- Left front wing and door of a toy car, and the robot's arm with its fist.
- Datum: front wheel axis; x outward from the car's middle plane, y rearward, z up.
- Wheel: 32 mm across, x = 33.3 to 44.5, hub end at 35.5, on a headed 2.5 mm axle that turns in the arm.
- Two bars carry the arm, 31 mm outward and 27 mm forward, without turning it. Their 5 mm high eyes turn on upright 2 mm pins at (x, y) = (37.1, 22.4), from z = 2.2, and (34.7, 35.6), from z = -3.3.
- Shut, a funnel in the sill holds the door. Its throat is x = 39.75 to 42.05, y = 54 to 57.4, above z = -6.8. The fist rests on a shelf at y = -8, z = -8.8.
- Outside, the sill begins at y = 52; higher up, the body begins at y = 73.
- Load: 10 N at the fist.
- 200,000 a year, indoors.

Door, wheel housing and fist move together, so they are one ABS moulding. The door is a 1.4 mm shell. The wheel well has a radius of 16.9 mm, which leaves 0.9 mm round the tyre. The fist stands on the back of the well.

The axle runs in a bore about 7 mm long, 2.62 mm wide at the wheel's end, which keeps the wheel upright. Its boss stops 0.3 mm short of the hub.

Each bar's eye sits between two fork plates, 1.4 mm thick, and the pins are pressed into 1.98 mm holes. A sideways 10 N at the front of the fist loads the front pin with 10 x 47.7 / 13.2 = 36 N, half on each plate. The lead-in leaves 1.1 mm of the lower plate's hole to bear it: 18 / (2 x 1.1) = 8 MPa.

A 2 mm tongue on the door's inside runs into the funnel. The mould opens sideways; two pins from below form the elbow holes.

The model, in CadQuery:

```python
"""Left arm, drawn with the front wheel's axis, the brief's datum, at y = -44, z = 16.3."""

import math
import cadquery as cq

DRAFT, RIB_DRAFT = 1.0, 0.7  # degrees
PIN, AXLE = 2.0, 2.5  # steel gear and hinge pins; axles and main pivots
SNUG = 0.12
TIGHT = 0.02
LEAD_IN = 0.8
TYRE_D = 32.0
TRACK_OUT = 44.5
AXLE_Z = TYRE_D / 2
HUB_DEPTH = 9.0
TRAVEL = complex(-76, -120)  # the chest's way from figure to car
KNEE = complex(-65, 47)
WAIST_SWING = 115


def polar(radius, degrees):
    angle = math.radians(degrees)
    return complex(radius * math.cos(angle), radius * math.sin(angle))


def bar(swing):
    """From the foot to the head of a raised bar that carries the chest through TRAVEL by this swing."""
    return TRAVEL / (polar(1, swing) - 1)


CHEST_Z = -TRAVEL.imag  # the chest's pieces are drawn at their height in the car
WAIST_TOP = bar(WAIST_SWING)  # from the knee
BREAST = KNEE + WAIST_TOP - CHEST_Z * 1j  # the waist's pin in the chest
CRANK = polar(5.0, 90 - WAIST_SWING / 2)
YOKE_X = 17.8
SHOULDERS = {"front": complex(26, BREAST.real), "rear": complex(23.6, -52)}  # x + jy
BAR_L = 45.0
BAR_MID = 41.5
BAR_H = 5.0
BAR_Z = {"front": 19.5, "rear": 14.0}
LEVER = SHOULDERS["front"].real - YOKE_X
BAR_HALF = math.degrees(math.atan(CRANK.real / LEVER))
FOLDED = polar(BAR_L, 90 - BAR_MID + BAR_HALF)
FRONT_AXLE = complex(-44, AXLE_Z + 0.3)  # in the folded arm
ARM_RISE = 1.0  # the arm stands so high in the chest; the castor carries the car, and all play leaves the front tyres 0.5 mm off the floor
TONGUE_X, TONGUE_Z = (39.9, 41.9), (11.6, 17.4)  # on each door; it runs into a funnel in the sill, which holds the door shut
DOOR_ROWS = [
    (-38, [(44.6, 10), (44.6, 14), (44.4, 20), (43.8, 31), (41.3, 35.4), (36.4, 36.2)]),
    (-25, [(44.4, 10), (44.5, 13.6), (43.6, 18), (43, 30), (41, 34), (37, 34.7)]),
    (-13, [(44.2, 10.5), (44.5, 14.6), (42.4, 18.5), (42.6, 31), (41, 34.8), (37, 35.5)]),
    (1, [(44, 11.2), (44.5, 16.6), (41.8, 20), (41.7, 33.4), (40.6, 37.4), (36.2, 38.2)]),
    (15, [(43.6, 12), (44.2, 18), (40.8, 21.5), (40, 36), (39.8, 40), (35.2, 41)]),
    (28, [(43, 13), (43.4, 19), (39.6, 23), (38.4, 38.6), (39.2, 42.4), (33.8, 43.6)]),
]
FENDER_ROWS = [  # the crown over the wheel: y, then x and z from the flank to the inside
    (-57, [(42.9, 22), (42.6, 27), (41, 28.2), (36, 28.5), (35.6, 22)]),
    (-52, [(44, 24), (43.5, 30.4), (41.2, 33.1), (36, 33.6), (35.6, 24)]),
    (-45, [(44.4, 26), (43.9, 31.2), (41.4, 35.5), (36, 36), (35.6, 26)]),
    (-36.5, [(43.8, 26), (43.5, 31), (41.1, 35), (36.5, 35.8), (35.8, 26)]),
]
DOOR_EDGE = [(7, 5), (7, 18), (4, 20.4), (10, 24), (22.5, 38.4), (27.8, 39.8), (27.8, 50), (40, 50), (40, 5)]
WELL_X, WELL_R, WELL_LIP, WELL_OUT = 31.3, 18.1, 41.6, 43.4
WELL_PANEL = [(-55, 20.4), (-52.5, 26), (-46, 29.6), (-39, 28.6), (-35, 24.6), (-34.5, 20.4)]
MIRROR = [(37.2, -16, 38.4), (37.2, -12.6, 38.3), (38.4, -15.2, 42.8), (38.4, -12.5, 43), (41, -17.6, 40.4), (43.8, -16.6, 42.4), (43.8, -12.8, 42.6), (46.4, -13, 40.6), (46.2, -15.4, 40.2), (43.8, -16.4, 39), (43.8, -12.9, 38.9)]
MIRROR_ARM = [(36.9, -17.6, 34.4), (36.9, -12.6, 34.4), (40.8, -17.4, 34), (40.8, -12.8, 34), (38, -15.8, 39.4), (38, -12.9, 39.4), (42.4, -15.7, 39.4), (42.4, -13, 39.4)]
FIST_X, FIST_Y, FIST_Z = 27.3, (-55.2, -30.0), (7.2, 18.4)
TONGUE = [(43.3, 3), (43.3, 7.5), (TONGUE_X[1], 7.7), (TONGUE_X[1], 11), (41.2, 12.6), (40.6, 12.6), (TONGUE_X[0], 11), (TONGUE_X[0], 5.6), (41.6, 3)]
PLAN = cq.Plane.named("XY")
SIDE = cq.Plane.named("YZ")


def xy(point):
    return point.real, point.imag


def inset(points, by, closed=True):
    """The outline moved to its left by so much; a closed one moves inward."""
    p = [complex(*q) for q in points]
    if closed and sum((a.conjugate() * b).imag for a, b in zip(p, p[1:] + p[:1])) < 0:
        by = -by
    normals = [1j * (b - a) / abs(b - a) for a, b in zip(p, p[1:] + p[:1] if closed else p[1:])]
    pairs = zip(normals[-1:] + normals, normals) if closed else zip(normals[:1] + normals, normals + normals[-1:])
    return [xy(q + by * (m + n) / (1 + (m.conjugate() * n).real)) for q, (m, n) in zip(p, pairs)]


def prism(points, start, end, plane=PLAN, draft=DRAFT):
    """An outline drawn from start to end, growing smaller by its draft."""
    base = cq.Workplane(plane).workplane(offset=start).polyline(points).close()
    if not draft:
        return base.extrude(end - start)
    far = inset(points, abs(end - start) * math.tan(math.radians(draft)))
    return base.workplane(offset=end - start).polyline(far).close().loft(ruled=True)


def block(u0, u1, v0, v1, start, end, plane=PLAN, draft=DRAFT):
    return prism([(u0, v0), (u1, v0), (u1, v1), (u0, v1)], start, end, plane, draft)


def rib(u0, u1, v0, v1, tip, root, plane=PLAN):
    """A rib of this size at its tip."""
    return block(u0, u1, v0, v1, tip, root, plane, -RIB_DRAFT)


def boss(u, v, d, tip, root, plane=PLAN, draft=RIB_DRAFT):
    """A round boss of this size at its tip."""
    at = plane.toWorldCoords((u, v, tip))
    way = plane.zDir * (root - tip)
    length = abs(root - tip)
    if draft:
        solid = cq.Solid.makeCone(d / 2, d / 2 + length * math.tan(math.radians(draft)), length, at, way)
    else:
        solid = cq.Solid.makeCylinder(d / 2, length, at, way)
    return cq.Workplane(obj=solid)


def bore(u, v, d, start, end, plane=PLAN):
    return boss(u, v, d, start, end, plane, 0)


def led_in(u, v, d, mouth, end, plane=PLAN, draft=0.0):
    """A bore of this size at its end, with a lead-in at its mouth."""
    way = math.copysign(1, end - mouth)
    return boss(u, v, d, end, mouth - way * 0.1, plane, draft).union(boss(u, v, d - 0.2, mouth + way * 0.4, mouth - way * 0.1, plane, 45))


def pin_hole(u, v, d, start, end, plane=SIDE):
    """A cross hole that a side core forms, with a lead-in at its outer end."""
    way = math.copysign(1, end - start)
    return bore(u, v, d, start, end, plane).union(boss(u, v, d - 0.2, end - way * LEAD_IN, end, plane, 45))


def facets(points):
    """A faceted block through these corners."""
    p = [cq.Vector(*q) for q in points]
    sides = {}  # the corners of each outer plane, and its normal
    for i in range(len(p)):
        for j in range(i):
            for k in range(j):
                normal = (p[j] - p[i]).cross(p[k] - p[i]).normalized()
                heights = [(q - p[i]).dot(normal) for q in p]
                if max(heights) < 1e-6 or min(heights) > -1e-6:
                    sides[tuple(m for m, h in enumerate(heights) if abs(h) < 1e-6)] = normal
    faces = []
    for corners, normal in sides.items():
        ring = [p[m] for m in corners]
        middle = sum(ring, cq.Vector(0, 0, 0)) * (1 / len(ring))
        u = (ring[0] - middle).normalized()
        v = normal.cross(u)
        ring = sorted(ring, key=lambda q: math.atan2((q - middle).dot(v), (q - middle).dot(u)))
        faces.append(cq.Face.makeFromWires(cq.Wire.makePolygon(ring, close=True)))
    return cq.Workplane(obj=cq.Solid.makeSolid(cq.Shell.makeShell(faces)))


def creased(points):
    """A closed section with a crease at each point."""
    p = [cq.Vector(*q) for q in points]
    return cq.Wire.assembleEdges([cq.Edge.makeLine(a, b) for a, b in zip(p, p[1:] + p[:1])])


def skin(sections):
    """A smooth body through these sections."""
    return cq.Workplane(obj=cq.Solid.makeLoft(sections))


def elbow(name):
    return SHOULDERS[name] + FOLDED


def arm_bores():
    """The upright holes of the elbows, which side cores form: x, y, diameter, z from and to."""
    return [(*xy(elbow(name)), PIN - TIGHT, z - ARM_RISE + BAR_H + 2.3, z - ARM_RISE - 2) for name, z in BAR_Z.items()]


def section(y, points, wall=1.4):
    return creased([(x, y, z) for x, z in points + inset(points, wall, closed=False)[::-1]])


y, z = xy(FRONT_AXLE)


def well(wall, out):
    r, x = WELL_R - wall, WELL_X + wall
    return (
        cq.Workplane("XZ", origin=(0, y, z))
        .moveTo(x, 0)
        .lineTo(x, r - 2.8)
        .spline([(x + 0.8, r - 1), (x + 3, r - 0.1)], includeCurrent=True)
        .lineTo(out, r + 0.05)
        .lineTo(out, 0)
        .close()
        .revolve(360, (0, 0, 0), (1, 0, 0))
    )


fist_room = block(FIST_Y[0] + 1.4, FIST_Y[1] - 1.7, FIST_Z[0] + 1.7, FIST_Z[1] - 1.4, WELL_X + 2, FIST_X + 2.1, SIDE, 2)
behind = skin([creased([(x, at, h) for x, h in [*inset(points[:4], 0.7, closed=False), (30, points[3][1]), (30, points[0][1])]]) for at, points in DOOR_ROWS])

arm = (
    skin([section(*row) for row in DOOR_ROWS])
    .cut(prism(DOOR_EDGE, 32, 46, SIDE))
    .cut(prism([(-60, 0), (-60, 22), (y + 12, 22), (y + 15.5, 0)], 30, 50, SIDE, 0))
)
arm = arm.union(skin([creased([(x, at + 0.04 * (x - 40), h) for x, h in points]) for at, points in FENDER_ROWS]))
arm = arm.union(
    well(0, WELL_OUT)
    .cut(block(-70, -20, -5, FIST_Z[0], 48, 28, SIDE, -DRAFT))
    .cut(block(-70, y - 5, -5, 40, WELL_LIP, 50, SIDE, 0))
    .cut(block(-29.2, -20, 18.2, 24.2, 40, 28, SIDE, -DRAFT))
)
arm = arm.union(block(FIST_Y[0], FIST_Y[1] - 0.3, FIST_Z[0] + 0.3, FIST_Z[1], WELL_X + 0.8, FIST_X + 0.8, SIDE, 2))  # the fist
arm = arm.union(prism(WELL_PANEL, WELL_X + 0.2, WELL_X - 0.6, SIDE, 30))
arm = arm.cut(well(1.2, 50)).cut(fist_room)
for k in range(4):  # fingers and the ribs of the forearm
    arm = arm.union(block(FIST_Y[0] - 0.9, FIST_Y[0] + 6, 8 + 2.6 * k, 9.8 + 2.6 * k, WELL_X + 0.3, FIST_X, SIDE, 1.5).cut(fist_room))
    arm = arm.union(block(y + 5, FIST_Y[1] - 1.5, 8.4 + 2.6 * k, 9.8 + 2.6 * k, FIST_X + 1, FIST_X, SIDE, 0))
arm = arm.union(
    boss(y, z, 5.2, TRACK_OUT - HUB_DEPTH - 0.3, FIST_X + 1, SIDE)
    .cut(block(y - 4, y + 4, FIST_Z[1] - 0.3, z + 4, WELL_X + 0.2, FIST_X, SIDE, -DRAFT))
)
arm = arm.cut(led_in(y, z, AXLE + SNUG, FIST_X + 0.8, TRACK_OUT - HUB_DEPTH, SIDE, RIB_DRAFT))
arm = arm.union(prism(TONGUE, 8, 20, draft=0).intersect(block(2, 13, TONGUE_Z[0], TONGUE_Z[1], 39, 44, SIDE, -0.55)))
arm = arm.union(block(y - WELL_R - 0.9, y - WELL_R + 1.1, 12.5, 16.5, WELL_LIP - 0.1, WELL_LIP - 3, SIDE))  # the tab on the wing's front edge
arm = arm.union(rib(-15.8, -14.6, 26, 33, 39.6, 45, SIDE).intersect(behind))  # the rib under the mirror
arm = arm.union(facets(MIRROR)).union(facets(MIRROR_ARM))
for name, low in BAR_Z.items():  # forks for the bars
    x, at = xy(elbow(name))
    for z0 in (low - ARM_RISE - 1.7, low - ARM_RISE + BAR_H + 0.1):
        outline = [(45, at + 3.2), *(xy(elbow(name) + polar(2.7, a)) for a in range(100, 261, 20)), (45, at - 3.2)]
        arm = arm.union(
            prism(outline, z0 - 1, z0 + 3, draft=0)
            .intersect(rib(at - 9, at + 9, z0 + 0.1, z0 + 1.5, x - 3, 45, SIDE))
            .intersect(behind)
        )
for hole in arm_bores():
    arm = arm.cut(pin_hole(*hole, PLAN))

result = arm
```
